Background: the swinging arm of a skateboard truck ends in an aluminium stem that turns in an aluminium socket. This liner keeps the two from rubbing and rattling.

- Socket: drilled 16 mm across, 8.5 mm deep to the shoulder, then a 118° drill point.
- Stem: 12 mm across with a hemispherical end, whose centre lies 4 mm inside the socket's mouth. It is pushed in by hand at assembly.
- Motion: 21° of turn each way about the stem's axis.
- Load: up to 1,850 N across the stem in a landing, about 620 N with a rider standing.
- It must stay in the socket while the truck is put together.
- Rain and grit; 50,000 a year.

A tough, slightly springy liner is wanted, in a quantity that suits moulding, so this is injection-moulded TPU.

Stem and socket leave a 2 mm wall, and I keep close to that round the ball, with 2.3 mm at its end. The bottom follows the drill point but stops 1 mm short of its tip, so the cup cannot bottom there first. Standing load spread over the stem's projected area of about 105 mm² is 6 MPa. A landing gives 18 MPa for a moment, which needs testing.

The outside is 16.1 mm, a light squeeze in the socket, and a bead 0.2 mm proud grips the wall until the stem shuts the cup in. A lip, 17.6 mm across and 0.8 mm thick, covers the socket's edge. Its bore has a 0.6 mm chamfer to guide the stem.

The part in CadQuery (millimetres):

```python
"""Pivot cup."""

from math import radians, sqrt, tan
import cadquery as cq

MOUTH = 35.5
BALL = 39.5
STEM_D = 12
SOCKET_D, SOCKET_DEPTH, DRILL_POINT = 16, 8.5, 118
SOCKET_POINT = SOCKET_D / 2 / tan(radians(DRILL_POINT / 2))
CUP_GRIP, CUP_CORNER, CUP_TIP = 0.1, 3, 1  # the cup's bore has the stem's size, and pressing it in closes it snugly
BEAD_H, BEAD_R = 0.2, 1  # a ring on the cup that grips the socket
LIP_D, LIP_T, LEAD_IN = 17.6, 0.8, 0.6

r, deep, top = (SOCKET_D + CUP_GRIP) / 2, BALL - MOUTH, SOCKET_DEPTH + SOCKET_POINT - CUP_TIP
bead_half = sqrt(BEAD_R**2 - (BEAD_R - BEAD_H) ** 2)

cup = (
    cq.Workplane("XZ")
    .moveTo(0, -LIP_T)
    .lineTo(LIP_D / 2, -LIP_T)
    .lineTo(LIP_D / 2, 0)
    .lineTo(r, 0)
    .lineTo(r, deep / 2 - bead_half)
    .threePointArc((r + BEAD_H, deep / 2), (r, deep / 2 + bead_half))
    .lineTo(r, SOCKET_DEPTH)
    .lineTo(r * CUP_TIP / SOCKET_POINT, top)
    .lineTo(0, top)
    .close()
    .revolve(360, (0, 0, 0), (0, 1, 0))
    .edges("%CIRCLE")
    .edges(">>Z[-2]")
    .fillet(CUP_CORNER)
    .cut(cq.Workplane("XY", origin=(0, 0, deep)).sphere(STEM_D / 2))
    .cut(cq.Workplane("XY", origin=(0, 0, deep)).circle(STEM_D / 2).extrude(-(deep + LIP_T)))
    .faces("<Z")
    .edges(cq.selectors.RadiusNthSelector(0))
    .chamfer(LEAD_IN)
)

result = cup
```
